The hammer of a chiming watch and the hooked trip that lifts it must swing as one, though they lie in different layers. Heights are from the main plate's face. The hammer is 0.5 thick and sits at 0.02; the trip is 0.45 thick and sits at 1.00, level with the teeth that pull it. Both have 1.2 bores. They swing on a screw shoulder 0.86 across and 1.48 high, under its head. The turning moment between them stays below about 1 N mm. One is needed for each of 20 watches a year, and it runs with a trace of grease.

A turned bush with a collar in the middle sets the spacing by itself. The collar is 1.45 across and runs from 0.52 to 1.00; the hammer is pressed on from below and the trip from above, each home against it. Both seats are 1.22 across, a press of 0.02, and as long as the pieces are thick. Since the seats are round, the watchmaker can set the angle between hammer and trip before they are driven home.

The bore is 0.9, for 0.04 of play on the shoulder as turned, and leaves a wall of 0.16 at the seats, enough for so small a moment. So thin a wall gives under the press: the bore closes by about 0.02 at the seats, which leaves about 0.02 of play, still enough to swing freely. The bush ends at 1.45, so it has 0.05 of endshake between plate and screw head.

Nickel silver turns cleanly at this size and runs well on the steel screw. It is nickel-plated.

CAD program (CadQuery, mm):

```python
"""Hammer hub. The main plate's face lies at z = 8.1."""

import cadquery as cq

TIGHT = 0.01
Z_WIND = 8.12
Z_RATCHET = 9.12
LEVER_T = 0.5
HUB_D = 0.9
SPIGOT_D = 1.2
TRIP_T = 0.45

trip = Z_RATCHET - 0.02
bore = HUB_D

result = (
    cq.Workplane("XY", origin=(0, 0, Z_WIND))
    .circle(SPIGOT_D / 2 + TIGHT)
    .extrude(LEVER_T)
    .faces(">Z")
    .workplane()
    .circle(1.45 / 2)
    .extrude(trip - Z_WIND - LEVER_T)
    .faces(">Z")
    .workplane()
    .circle(SPIGOT_D / 2 + TIGHT)
    .extrude(TRIP_T)
    .faces(">Z")
    .workplane()
    .hole(bore)
)
```
